An acrylic window, 3 mm thick, drops into an opening in a 1.2 mm steel roof sheet and is bonded there as a fixed guard. This part supports it along a stretch of the opening's long edges. One goes at the front edge and one at the rear, so 40 a year.

- It is fixed to the underside of the roof sheet and carries the window level with that underside.
- The window's edge is 0.8 mm inside the opening.
- Along the edge there are 226 mm free, between a roof tube that touches the sheet and another support at the corner.
- Away from the window, a tube leaves 18.8 mm from the opening's edge.
- A hand may lean on the window with 100 N.
- Nothing may show as a bump on the roof.

A flat strip is enough: half under the roof sheet, half under the window. At 30 mm wide it gives 15 mm to weld and 14.2 mm to bond, and stays 3.8 mm off the tube. At 220 mm long it has 3 mm free at each end, so it needs no exact placing.

I cut it by laser from the same 1.2 mm DC01 as the roof. Equal sheets spot-weld well, and the welds leave the roof's top nearly flat. Screws or rivets would show. It is coated together with the roof.

The strip hangs from its welds, which sit in the middle of the 15 mm. From there to the middle of the bond it is 7.5 + 0.8 + 7.1 = 15.4 mm. If the full 100 N came on one strip there, the bending stress would be 1540 N mm / 53 mm³ = 29 MPa, which is still low for this steel. Thicker sheet would bring nothing. The corners are rounded to 3 mm for the hands that clean the window.

The part in build123d (millimetres):

```python
"""Short ledge."""

from build123d import *

def pair(half, middle=0):
    return (middle - half, middle + half)


SHEET = 1.2
LEDGE_W = 30
SHORT_LEDGE_L = 220


def slab(plane, corners, thick, r=0, mode=Mode.ADD):
    """Extrudes an outline; r rounds its corners, and a corner's third number is a radius of its own."""
    with BuildSketch(plane) as outline:
        Polygon(*[c[:2] for c in corners], align=None)
        for u, v, radius, *_ in ((*c, r) for c in corners):
            if radius:
                fillet(outline.vertices().sort_by_distance((u, v, 0))[0], radius)
    extrude(outline.sketch, amount=thick, dir=plane.z_dir, mode=mode)


def oblong(u, v):
    return [(u[0], v[0]), (u[1], v[0]), (u[1], v[1]), (u[0], v[1])]


def level(z):
    return Plane.XY.offset(z)


def ledge(length):
    slab(level(-SHEET), oblong(pair(LEDGE_W / 2), pair(length / 2)), SHEET, 3)


with BuildPart() as p:
    ledge(SHORT_LEDGE_L)

result = p.part
```
